Where a drone's arm tube leaves the electronics cover, the cover has a notch that must be closed against spray and wash water.

From the tube's axis:
- Tube, 30 mm across; the closure can be slid on from its free end.
- Notch, 32 mm wide, round above the tube and open downward to the cover's rim.
- The wall leans 3° and stands about 4° off square to the tube.
- Below, a foam seal on the base plate lies 20.8 to 23.3 mm under the axis. It must be met, so that no gap stays under the tube.
- Outside the wall, 15 mm of the tube is free before the next fitting.
- The cover is taken off for service, while the closure stays on the tube.
- Vibration, sun and pesticide mist.

Quantity: 1,200 a year.

A soft ring that grips the tube and presses on the wall from outside needs no fastening and lets the cover lift away once it is slid back a little. EPDM stands weather and water. Since the wall is within a few degrees of square, a flat ring can follow it, and a steel-rule die cuts it from 8 mm sheet.

The bore is 29 mm, so the 30 mm tube stretches it by 3% and it stays where it is pushed. The cover widens toward its rim, which needs almost 3 mm more room than the wall as it passes the ring. So before the cover comes off, the ring is slid 4 mm outward, for which the free 15 mm of tube leave room. Once the cover is on again, the ring must be pushed back against the wall, or spray gets in between them. The outside is 46 mm, which covers the notch by 7 mm all round its upper part.

Downward the ring runs into a tongue, 38 mm wide, that covers the open slot by 3 mm on each side. It ends 25 mm under the axis, 1.7 mm past the foam, so the two seals overlap. The tongue's lower corners are rounded by 3 mm.

CAD program (build123d, mm):

```python
"""Arm collar. Stretched onto the stub, it presses on the canopy's wall round the notch, and its tongue on the lower plate's seal."""

from build123d import *

COLLAR_D = 46
COLLAR_BORE = 29
COLLAR_T = 8
COLLAR_TONGUE = (38, 25)  # reaches past the lower plate's seal


def corners(sketch, near):
    """The corners of a sketch for which near(x, y) holds."""
    return [v for v in sketch.vertices() if near(v.X, v.Y)]


with BuildPart() as collar:
    with BuildSketch() as face:
        Circle(COLLAR_D / 2)
        Rectangle(*COLLAR_TONGUE, align=(Align.CENTER, Align.MAX))
        fillet(corners(face, lambda x, y: y < -COLLAR_D / 2), 3)
        Circle(COLLAR_BORE / 2, mode=Mode.SUBTRACT)
    extrude(amount=COLLAR_T)

result = collar.part
```
